- Datum: the middle of a 2 mm steel drive shaft, which has a straight knurl there.
- The part takes the drive from a worm and turns that shaft, 40 turns to one, in a toy that walks on cranks.
- Worm: single start, lead 1.57 mm, pitch diameter 5, 20° pressure angle, groove 0.07 mm wide of nominal. Its axis passes square to the shaft, 12.5 mm away. It is a plain straight worm and runs dry.
- Torque: up to 18 N mm in each lift, about 24 at stall. Up to 230 rpm.
- Room: 12.7 mm along the shaft each way; a plate stands 14 mm from the shaft axis.
- It slides over plain shaft to reach the knurl, and must then stay put and run true.
- 50,000 a year, at toy cost.

The ratio and centre distance leave a 40-tooth wheel of module 0.5, with a 10 mm pitch radius and 21 mm over the tips. It is moulded in acetal, which slides well without grease.

Straight teeth keep the mould a simple two-part tool, but the worm's thread slants by 1 in 10. So the face is only 1.4 mm: the slant across it is 0.14 mm, equal to the 0.07 taken off each tooth plus the 0.07 in the worm's groove. Strength allows it. At stall the tooth carries 24 / 10 = 2.4 N, and 2.4 / (1.4 × 0.5 × 0.39) gives 9 MPa.

Such a thin disc would wobble on the shaft, so it has a hub 4.5 mm across and 4 long, centred on the disc, with 0.5 mm fillets. The 1.95 mm bore slides along plain rod with a light press and bites on the knurl. One end has a 0.3 mm lead-in.

The model, in build123d:

```python
"""Gear."""

from math import acos, cos, degrees, pi, radians, sin, tan
from build123d import *

MODULE, TEETH, PRESSURE_ANGLE = 0.5, 40, 20
THINNING = 0.07  # off each tooth and off the thread, for backlash
GEAR_FACE, GEAR_HUB_D, GEAR_HUB_LENGTH, GEAR_HUB_R = 1.4, 4.5, 4, 0.5
LEAD = pi * MODULE
PRESS_BORE = 1.95  # on a knurl
LEAD_IN = 0.3


def polar(length, angle):
    return Vector(length * cos(radians(angle)), length * sin(radians(angle)))


pitch_r = MODULE * TEETH / 2
root_r, tip_r, base_r = pitch_r - 1.25 * MODULE, pitch_r + MODULE, pitch_r * cos(radians(PRESSURE_ANGLE))

def flank(r, side):
    involute = lambda at: tan(acos(base_r / at)) - acos(base_r / at)
    return polar(r, side * degrees((LEAD / 2 - THINNING) / (2 * pitch_r) + involute(pitch_r) - involute(max(r, base_r))))

with BuildSketch() as tooth:
    with BuildLine():
        for side in (-1, 1):
            ThreePointArc(*[flank(r, side) for r in (root_r, pitch_r, tip_r)])
        ThreePointArc(flank(tip_r, -1), (tip_r, 0), flank(tip_r, 1))
        Line(flank(root_r, -1), flank(root_r, 1))
    make_face()
with BuildPart() as gear:
    with BuildSketch():
        Circle(root_r)
        with PolarLocations(0, TEETH):
            add(tooth.sketch)
    extrude(amount=GEAR_FACE / 2, both=True)
    Cylinder(GEAR_HUB_D / 2, GEAR_HUB_LENGTH)
    fillet(gear.edges().filter_by(GeomType.CIRCLE).filter_by(lambda edge: edge.is_closed).filter_by_position(Axis.Z, -GEAR_FACE, GEAR_FACE), GEAR_HUB_R)
    Hole(PRESS_BORE / 2)
    chamfer(gear.edges().group_by(Axis.Z)[0].sort_by(SortBy.RADIUS)[0], LEAD_IN)

result = gear.part
```
